- Back of a wall-hung air conditioner: carries everything else and turns the fan's air down and forward.
- Datum: x from the unit's centre, y = 0 at the wall and negative into the room, z from the underside. Casing 798 x 275 mm.
- Wall plate: touches at y -3.8; 30 mm hooks at x ±250, z 250; 18 mm tongues with 11 x 3.1 eyes at x ±361, z 58.5.
- Rotor: 93 x 603 mm, centre x -37.5, axis y -64, z 108. Rubbers: 21 mm at x -345; 34 mm at x 270 and 318.
- Clamp screws at y -64 (x, z): -355, 92; -355, 124; 284, 57; 324, 134.
- Coil: stands at z 156.5; screws x -379 and 304, y -18, z 194 and 226; drips at y -32.
- Pan screws: x -382 and 314, y -97, z 57.
- Twelve vanes on 3.8 mm pins, 48 mm apart in two rows of six, centred at x -188.5 and 113.5. A 286 mm link bar joins each row and is to stop after 6.8 mm either way.
- Electrical box: screw at x 372, y -18, z 229; upright tongue, 16 x 2 mm, into the back wall at x 353, z 108.
- Pipe retainer: screwed on from behind at x 300.5, y -12, z 57.
- Pipes: may leave through the underside at x ±347, by an opening 48 mm wide that reaches forward to y -58.
- Shell clips: x 0, ±300, top edge.
- Load 8 kg; 200,000 a year.

Fan, coil and pan must sit true to each other, so one HIPS injection moulding holds scroll, end walls, gutter and back wall. Walls are mostly 2.5 mm, with 0.6° of draft.

The air runs along a rear guide of 73 mm radius, 4.6 mm from the rotor at its nearest, round a 50 mm throat and down a flat floor at 40°. The fan's seats are half bores, open to the front so that the whole fan lays in, and 0.6 mm smaller than the rubbers to grip them.

The gutter behind the coil spills at the left into a chute over the pan. Its floor is level, so some water stays. Vane holes are 4 mm square, which the two mould halves can form without a slide. The high screw bosses stand on plinths cored from the back, to avoid thick lumps. The slots for the plate's tongues are 5 mm wider than the tongues, so the fitter can shift the unit sideways.

CAD program (FreeCAD, mm):

```python
"""Rear frame."""

import math
import FreeCAD as App
import Part
from FreeCAD import Vector


def tilted(y, z, angle):
    """A plane that lies along the unit, through y, z and turned about the x axis."""
    return App.Placement(Vector(0, y, z), App.Rotation(Vector(1, 0, 0), angle))


WIDTH, HEIGHT, CORNER, SIDE_TAPER = 798, 275, 8, 3.5
WALL, DRAFT, GAP = 2.5, 0.6, 0.4
SKIN = 3  # the shell's wall, thick enough to fill from one sprue
TOP_SLOPE, UNDER_SLOPE = 12, 1.5
TOP = tilted(0, HEIGHT, TOP_SLOPE)
UNDER = tilted(0, 0, -UNDER_SLOPE)
SEAM, SEAM_Z, UNDER_REAR = -86, 12, -9  # the frame's underside meets the shell's, and ends in a shadow gap at the wall
KNOCK_OUT_X, KNOCK_OUT = 347, (48, 58, 10)
TOP_HOOKS = (-300, 0, 300)
PIVOT_D = 4
MID = -37.5
END_HALF = 307.5  # to the middle of the end walls
LIP = (SEAM, 3.5)
FLOOR_ANGLE = 40
FLOOR = tilted(*LIP, FLOOR_ANGLE)
THROAT_R, GUIDE_R, GUIDE_ANGLE, SCROLL_REAR = 50, 73, 54, -7
GUTTER_Z, END_TOP, BAY_LOW, SPOUT_X = 138, 156.5, 52, -365
FAN = (-64, 108)
MOTOR_L = 38
MOTOR_X = 275
MOUNT_D = 34
MOUNT_FLANGE = 3.5
BEARING_D = 21
SQUEEZE = 0.6
SADDLE_X = MOTOR_X + MOTOR_L + MOUNT_FLANGE + 1.5
CAP_SCREWS, CLAMP_SCREWS = [(-355, 92), (-355, 124)], [(284, 57), (324, 134)]
FIN_PITCH = 1.4
FINS = 436
STACK = FINS * FIN_PITCH
SHEET = 0.76
FLANGE_Y = -18
FLANGE_HOLE = 36
COIL_SCREWS = (194, 226)
SEAT = tilted(FAN[0], END_TOP, 1)  # the top of the end walls, on which the coil stands
RETAINER_AT = (300.5, -12, 57)
RETAINER_X = (292, 306)
PORT_X = -361
EAR_Y = -97
EAR_Z = 57
PAN_SCREWS = (-382, 314)
VANES = 6
VANE_PITCH = 48
VANE_SET = 151
VANE_AT = 42
BOX = Vector(352, -70.5, 158)
BOX_WALL = 2
BOX_EAR = Vector(20, 52.5, 71)
BOX_TONGUE = -50
WALL_PLATE = (744, 62, 250)
BEAD = 3
BACK = -(SHEET + BEAD)  # the frame's back bears on the beads
HANGERS = (-250, 250)
HANGER_W = 30
LATCHES = (-361, 361)
LATCH_Z = 58.5
LATCH_W = 18
LATCH_BARB = 0.7
SIDE_PLAY = 2.5
LATCH_EYE = (11, 3.1)
PILOT = 2.8
BOSS_L, PLINTH = 13, 13
FORWARD = Vector(0, -1, 0)


def on(plane, y, z=0):
    """The section point at y, z of a plane that lies along the unit."""
    point = plane.multVec(Vector(0, y, z))
    return point.y, point.z


def prism(points, along):
    """A closed polygon, extruded."""
    return Part.Face(Part.makePolygon(points + points[:1])).extrude(along)


def block(size, centre):
    """A box about its centre."""
    return Part.makeBox(*size, Vector(*centre) - Vector(*size) * 0.5)


def between(x0, x1, root):
    """The room from x0 to x1; its two ends are drafted away from the plane root."""
    slope = math.tan(math.radians(DRAFT))
    low, high = -30, 120
    room = prism(
        [
            Vector(x0 + low * slope, -400, low),
            Vector(x1 - low * slope, -400, low),
            Vector(x1 - high * slope, -400, high),
            Vector(x0 + high * slope, -400, high),
        ],
        Vector(0, 800, 0),
    )
    room.Placement = root
    return room


def bar(section, x0, x1, root=None):
    """A section drawn out from x0 to x1; its two ends are drafted away from the plane root."""
    if root:
        return bar(section, -WIDTH, WIDTH).common(between(x0, x1, root))
    return prism([Vector(x0, y, z) for y, z in section], Vector(x1 - x0, 0, 0))


def rib(section, x, thickness, root=None):
    return bar(section, x - thickness / 2, x + thickness / 2, root)


def pad(y, xs, zs, height, taper=1):
    """A block on the upright plane at y, drafted to narrow forwards; it grows backwards if height is negative."""
    slope = math.tan(math.radians(taper))
    front, rear = sorted((y, y - height))
    a, b = (y - front) * slope, (y - rear) * slope
    return Part.makeWedge(
        xs[0] + a, front, zs[0] + a, zs[0] + b, xs[0] + b,
        xs[1] - a, rear, zs[1] - a, zs[1] - b, xs[1] - b,
    )


def boss(place, d, height, taper=1, axis=FORWARD):
    """A drafted round boss, d across at place, that widens against its axis."""
    foot = d / 2 + height * math.tan(math.radians(taper))
    return Part.makeCone(foot, d / 2, height, Vector(*place) - axis * height, axis)


def pilot(place, d, depth, axis=FORWARD):
    """The drafted core of a screw's hole, d across at place, down against its axis."""
    slope = math.tan(math.radians(DRAFT))
    return Part.makeCone(
        d / 2 - depth * slope, d / 2 + 0.5 * slope, depth + 0.5, Vector(*place) - axis * depth, axis
    )


def casing(inset):
    """The room inside the casing's top, underside and sides, inset from them."""
    side = math.radians(SIDE_TAPER)
    front, rear = -230, 30
    x0, x1 = [WIDTH / 2 + y * math.tan(side) - inset / math.cos(side) for y in (front, rear)]
    plan = prism(
        [Vector(-x0, front, -50), Vector(x0, front, -50), Vector(x1, rear, -50), Vector(-x1, rear, -50)],
        Vector(0, 0, HEIGHT + 100),
    )
    section = [on(UNDER, -200, inset), on(UNDER, 20, inset), on(TOP, 20, -inset), on(TOP, -200, -inset)]
    room = bar(section, -WIDTH, WIDTH).common(plan)
    edges = [e for e in room.Edges if abs(e.tangentAt(e.FirstParameter).y) > 0.9]
    return room.makeFillet(CORNER - inset, edges)


def air_space(depth):
    """The space in front of the scroll: a flat floor, the throat and the rear guide, each depth behind the air face."""
    y = SCROLL_REAR - THROAT_R
    z = LIP[1] + THROAT_R / math.cos(math.radians(FLOOR_ANGLE)) + (y - LIP[0]) * math.tan(math.radians(FLOOR_ANGLE))

    def throat(angle):
        a = math.radians(angle)
        return Vector(-WIDTH, y + (THROAT_R + depth) * math.cos(a), z + (THROAT_R + depth) * math.sin(a))

    def guide(angle):
        a = math.radians(angle)
        return Vector(
            -WIDTH, SCROLL_REAR - GUIDE_R + (GUIDE_R + depth) * math.cos(a), z + (GUIDE_R + depth) * math.sin(a)
        )

    start, end = throat(FLOOR_ANGLE - 90), guide(GUIDE_ANGLE)
    lines = Part.makePolygon([
        end,
        Vector(-WIDTH, end.y, 170),
        Vector(-WIDTH, -120, 170),
        Vector(-WIDTH, *on(FLOOR, -20, -depth)),
        start,
    ])
    outline = Part.Wire([
        Part.Arc(start, throat((FLOOR_ANGLE - 90) / 2), throat(0)).toShape(),
        Part.Arc(throat(0), guide(GUIDE_ANGLE / 2), end).toShape(),
        *lines.Edges,
    ])
    return Part.Face(outline).extrude(Vector(2 * WIDTH, 0, 0))


# The lower rear corner of the casing, which belongs to the frame
lower_corner = bar([(SEAM, -9), (UNDER_REAR, -9), (UNDER_REAR, SEAM_Z + 2), (SEAM, SEAM_Z)], -WIDTH, WIDTH)

VANE_X = [[MID + side * VANE_SET + (k - (VANES - 1) / 2) * VANE_PITCH for k in range(VANES)] for side in (-1, 1)]
COIL_SEATS = [(MID + side * (STACK / 2 + FLANGE_HOLE), FLANGE_Y, z) for side in (-1, 1) for z in COIL_SCREWS]
BOX_SEAT = tuple(BOX + BOX_EAR)
TOWERS = [(x, FAN[0], z) for x, z in CAP_SCREWS + CLAMP_SCREWS] + [(x, EAR_Y, EAR_Z) for x in PAN_SCREWS]
FROM_BACK = tilted(BACK, 0, 90)

# Scroll with its end walls, rear gutter and back wall
ends = [
    on(FLOOR, 5, -WALL),
    on(FLOOR, 75, -WALL),
    (BACK, BAY_LOW),
    (BACK, on(SEAT, BACK - FAN[0])[1]),
    (FAN[0], END_TOP),
    (FAN[0], 64),
    (-79, 63.5),
    on(FLOOR, 9),
    on(FLOOR, 1.5),
]
frame = rib(ends, MID, 2 * END_HALF + 3.4, FROM_BACK)
gutter = bar(
    [(-34.5, GUTTER_Z), (0, GUTTER_Z), (0, 160), (-35, 160)],
    SPOUT_X,
    MID + END_HALF - 1.3,
    tilted(0, END_TOP, 180),
)
frame = frame.cut(gutter.cut(air_space(WALL)))
back_wall = bar(
    [(BACK, BAY_LOW), (BACK, HEIGHT), (BACK - 2, HEIGHT), (BACK - 3.4, GUTTER_Z), (BACK - WALL, BAY_LOW)],
    -WIDTH,
    WIDTH,
)
frame = frame.fuse(back_wall.common(casing(SKIN + GAP)))
frame = frame.fuse(casing(0).common(lower_corner).cut(casing(WALL)))
frame = frame.cut(
    air_space(0).common(between(MID - END_HALF + 0.7, MID + END_HALF - 0.7, tilted(-100, 0, -90)))
)
hollow = rib([(-40, 30), (0, 30), (0, GUTTER_Z - 2), (-40, GUTTER_Z - 3)], MID, 2 * END_HALF - 1, FROM_BACK)
frame = frame.cut(hollow.cut(air_space(WALL)))

# The gutter spills from a spout into a chute, which ends over the drain pan
spout = [(BACK, GUTTER_Z - 2.5), (BACK, GUTTER_Z), (-19, GUTTER_Z), (-23, 144), (-25, 143), (-20, GUTTER_Z - 2)]
frame = (
    frame.fuse(bar(spout, SPOUT_X, MID - END_HALF))
    .cut(pad(BACK, (PORT_X - 10.5, PORT_X + 10.5), (64, 72), 4))
    .fuse(rib([(BACK, 71.5), (BACK, 79), (-96, 71.5), (-96, 64.5)], PORT_X, 20, FROM_BACK))
    .cut(rib([(BACK - 3, 74), (BACK - 3, 80), (-97, 73), (-97, 67)], PORT_X, 15, tilted(-97, 0, -90)))
)

# Saddles for bearing and motor
saddle = [(BACK, FAN[1] - 21), (BACK, FAN[1] + 20), (FAN[0], FAN[1] + 19), (FAN[0], FAN[1] - 20)]
frame = frame.fuse(rib(saddle, SADDLE_X, 3.4, FROM_BACK))
for x, d in ((MID - END_HALF, BEARING_D), (MID + END_HALF, MOUNT_D), (SADDLE_X, MOUNT_D)):
    frame = frame.cut(Part.makeCylinder((d - SQUEEZE) / 2, 5, Vector(x - 2.5, *FAN), Vector(1, 0, 0)))

# Screw bosses; the high ones stand on plinths that are cored from the back
for top, wall in zip(TOWERS, (MID - END_HALF, MID - END_HALF, MID + END_HALF, SADDLE_X, None, None)):
    x, y, z = top
    reach = [x - PLINTH / 2, x + PLINTH / 2] + ([wall] if wall else [])
    left, right = min(reach), max(reach)
    deck, core = y + BOSS_L, y + BOSS_L + WALL
    frame = (
        frame.fuse(pad(deck, (left, right), (z - PLINTH / 2, z + PLINTH / 2), deck - BACK, DRAFT))
        .cut(pad(core, (left + 2, right - 2), (z + 2 - PLINTH / 2, z - 2 + PLINTH / 2), y, DRAFT))
        .fuse(boss(top, 7, BOSS_L))
    )
for top in (*COIL_SEATS, BOX_SEAT):
    frame = frame.fuse(boss(top, 7, BACK - top[1]))
for top in (*TOWERS, *COIL_SEATS, BOX_SEAT):
    frame = frame.cut(pilot(top, PILOT, BOSS_L))

# A sunk seat for the pipe retainer
(left, right), (x, y, z) = RETAINER_X, RETAINER_AT
frame = (
    frame.fuse(pad(BACK, (left - 2, right + 2), (z - PLINTH / 2, z + 9), BACK - y + WALL, DRAFT))
    .cut(pad(BACK, (left, right), (z - PLINTH, z + 6.5), BACK - y, DRAFT))
    .fuse(boss((x, y - BOSS_L, z), 7, BOSS_L - 1))
    .cut(pilot(RETAINER_AT, PILOT, 11.5, -FORWARD))
)

# Barbs for the shell; slots for the wall plate's hangers and the electrical box
barb = [
    (BACK, HEIGHT - 7),
    (BACK, HEIGHT - SKIN),
    (BACK - 0.8, HEIGHT - SKIN),
    (BACK - 2, HEIGHT - 4.8),
    (BACK - 2, HEIGHT - 7),
]
for x in TOP_HOOKS:
    frame = frame.fuse(rib(barb, x, 14))
for x in HANGERS:
    frame = frame.cut(block((HANGER_W + 2 * SIDE_PLAY, 10, 12), (x, BACK, WALL_PLATE[2] - 6)))
frame = frame.cut(block((BOX_WALL + GAP, 10, 16 + GAP), (BOX.x + BOX_WALL / 2, BACK, BOX.z + BOX_TONGUE)))

# Slots for the plate's tongues: they keep the unit down, and their barbs let go when it is pushed up and drawn forward
high, tip = LATCH_Z + SHEET / 2 + 0.1, LATCH_Z + SHEET / 2 - LATCH_BARB
low = tip - SHEET - 0.5
slot = [(BACK, low - 1), (BACK, high + GAP), (BACK - 1, high), (BACK - 4, high), (BACK - 4, low), (BACK - 1, low)]
catch = [(BACK, high + 1), (BACK, high + GAP), (BACK - 2.2, tip), (BACK - WALL, tip), (BACK - WALL, high + 1)]
for x in LATCHES:
    frame = frame.cut(rib(slot, x, LATCH_W + 2 * SIDE_PLAY)).fuse(rib(catch, x, LATCH_EYE[0] - 2 * SIDE_PLAY))

# Stops for the link bars; the vanes' eyes are square so that the mould's halves can form them
for k in (-1, 0, 1):
    frame = frame.fuse(rib([on(FLOOR, 17, -1), on(FLOOR, 30, -1), on(FLOOR, 21, 6)], MID + k * 2 * VANE_SET, 2))
eyes = Part.makeCompound(
    [block((PIVOT_D, PIVOT_D, WALL + 2), (x, VANE_AT, -WALL / 2)) for row in VANE_X for x in row]
)
eyes.Placement = FLOOR
frame = frame.cut(eyes)

# Scored pipe knock-outs
for x in (-KNOCK_OUT_X, KNOCK_OUT_X):
    outlines = []
    for inset in (0, 1):
        plate = block((KNOCK_OUT[0] - 2 * inset, 2 * KNOCK_OUT[1] - 2 * inset, 2), (x, 0, 0))
        corners = [e for e in plate.Edges if abs(e.tangentAt(e.FirstParameter).z) > 0.9]
        outlines.append(plate.makeFillet(KNOCK_OUT[2] - inset, corners))
    outer, inner = outlines
    score = outer.cut(inner)
    score.Placement = UNDER
    frame = frame.cut(score)

result = frame.removeSplitter()
Part.show(result)
```
